In this outrunner motor the magnets turn round the outside of the stator. The part wanted here holds them and closes their magnetic circuit.

- Fourteen arc magnets, each 20° wide, 8 long and 0.4 g. Their outer faces lie on a 30.96 circle, and they are bonded in.
- The stator is 28 across, with an air gap of 0.2, so the bore must be round and true.
- A cap closes the upper end. Its spigot, 30.96 across, enters the bore, and its shoulder seats 3.5 above the magnets' upper ends. The cap's rim follows this part's outside.
- Motor leads pass below, so stay within 2 of the magnets' lower ends.
- Speed up to 30,000 rpm. Weight counts, since it turns.
- Open to damp air.
- Yearly need: 80,000.

The ring has to carry flux, so it is steel: mild steel S235, turned and bored from tube in one chucking to keep the wall even. Paint keeps rust off the outside and the lower end. The bore is masked, since a coat of paint would fill the 0.02 a side left for glue, and so is the upper end, where an uneven coat would tilt the cap; the glue is spread over the whole bore and the upper end, and seals the steel between the magnets and under the cap.

The bore is 31, which leaves 0.04 on the diameter for glue round magnets and spigot. The outside is 33.4, a wall of 1.2. Half of each 5 mm pole's flux passes along that wall: taking 0.9 T in the gap, 0.9 x 2.5 / 1.2 = 1.9 T. That is close to saturation, so a thinner wall would lose torque, while a thicker one adds turning mass.

Strength isn't the limit. At 30,000 rpm the magnets pull the wall with about 9 MPa and the ring's own mass adds about 20.

The length is 12: 3.5 for the spigot, 8 for the magnets, and 0.5 beyond their lower ends. Chamfers of 0.3 at both ends lead the cap and magnets in.

The part in build123d (millimetres):

```python
"""Magnet ring. z = 0 is the underside of the motor's foot, 6.5 below the ring; the magnets lie from z = 7 to 15, and the cap seats on the upper end."""

import math
from build123d import *

BREAK = 0.3
STATOR_D = 28
AIR_GAP = 0.2
MAGNET = 1.3
BELL_D = 33.4  # leaves 1.2 of iron behind the magnets
RING_BORE = STATOR_D + 2 * (AIR_GAP + MAGNET)
RING_Z = 6.5
CAP_Z = 18.5


def outline(corners):
    """A face from its corners, each (x, y) or (x, y, radius)."""
    spots, bends = [Vector(c[0], c[1]) for c in corners], []
    for k, corner in enumerate(corners):
        here, radius = spots[k], corner[2] if len(corner) > 2 else 0
        back, on = (spots[k - 1] - here).normalized(), (spots[(k + 1) % len(spots)] - here).normalized()
        half = math.radians(back.get_angle(on)) / 2
        if radius:
            run = radius / math.tan(half)
            bends.append((here + back * run, here + (back + on).normalized() * (radius / math.sin(half) - radius), here + on * run))
        else:
            bends.append((here,))
    edges = []
    for bend, following in zip(bends, bends[1:] + bends[:1]):
        if len(bend) == 3:
            edges.append(Edge.make_three_point_arc(*bend))
        edges.append(Edge.make_line(bend[-1], following[0]))
    face = Face(Wire(edges))
    return face if face.normal_at().Z > 0 else -face


bore, r = RING_BORE / 2, BELL_D / 2
with BuildPart() as ring:
    with BuildSketch(Plane.XZ):
        add(outline([(bore + BREAK, RING_Z), (r - BREAK, RING_Z), (r, RING_Z + BREAK), (r, CAP_Z - BREAK), (r - BREAK, CAP_Z), (bore + BREAK, CAP_Z),
                     (bore, CAP_Z - BREAK), (bore, RING_Z + BREAK)]))
    revolve(axis=Axis.Z)

result = ring.part
```
